The motor travels with its shaft end bare and its key fitted, and both need cover against knocks and rust until the pulley goes on. Datum: the shoulder at the root of the shaft end.

The shaft end is 14 across and 25 long. The key is 5 wide, runs from 2.5 to 22.5, and its top stands 9 from the axis. The shoulder is 15 across.

The cover must stay on when the box is handled, come off by hand without tools, and leave the ground surface unmarked. It carries no other load. We need 20,000 a year.

It has to stretch, grip and not scratch, so it is soft LDPE, moulded with a 0.9 mm wall.

The draft does the gripping. The bore is 14.2 mm at the mouth and slides on freely. With 0.5 degrees of taper it is about 13.8 mm at the end of the shaft, so the last part of the push stretches it by nearly 0.25 mm. No snap or rib is needed, and a pull by hand frees it.

A ridge along one side clears the key, with 5.6 mm inside for its 5 mm width and 9.5 mm of height over its 9 mm top. The ridge also shows where the key lies.

The cap is 29 mm long and leaves about 3 mm in front of the shaft's end to take a knock. The nose is rounded, and the gate sits in a small dimple there.

The part in CadQuery (millimetres):

```python
"""Shaft cap. Open at z = 0; its taper is stretched 0.25 by the end of the shaft."""

import cadquery as cq

CAP_L = 29
CAP_D = 16
CAP_WALL = 0.9
CAP_DRAFT = 0.5
CAP_EDGE_R = 1.3
RIDGE_W, RIDGE_H, RIDGE_L, RIDGE_END_R = 7.4, 10.4, 26.5, 1
CAP_PIP_D, CAP_PIP_DEPTH = 2, 0.2


def cap_form(inset):
    """The cap's outside, or what lies within it by inset: a taper with a round nose, and a ridge over the key that ends short of it."""
    ridge_h = RIDGE_H - inset
    profile = cq.Sketch().rect(ridge_h, RIDGE_W - 2 * inset).vertices().fillet(1.3 - inset)
    ridge = (
        cq.Workplane("XY", origin=(ridge_h / 2, 0, 0))
        .placeSketch(profile)
        .extrude(RIDGE_L - inset, taper=CAP_DRAFT)
        .faces(">Z")
        .edges()
        .fillet(RIDGE_END_R - inset)
    )
    return (
        cq.Workplane("XY")
        .circle(CAP_D / 2 - inset)
        .extrude(CAP_L - inset, taper=CAP_DRAFT)
        .faces(">Z")
        .edges()
        .fillet(CAP_EDGE_R - inset)
        .union(ridge)
    )


result = (
    cap_form(0)
    .cut(cap_form(CAP_WALL))
    .faces(">Z")
    .workplane()
    .circle(CAP_PIP_D / 2)
    .cutBlind(-CAP_PIP_DEPTH, taper=45)
)
```
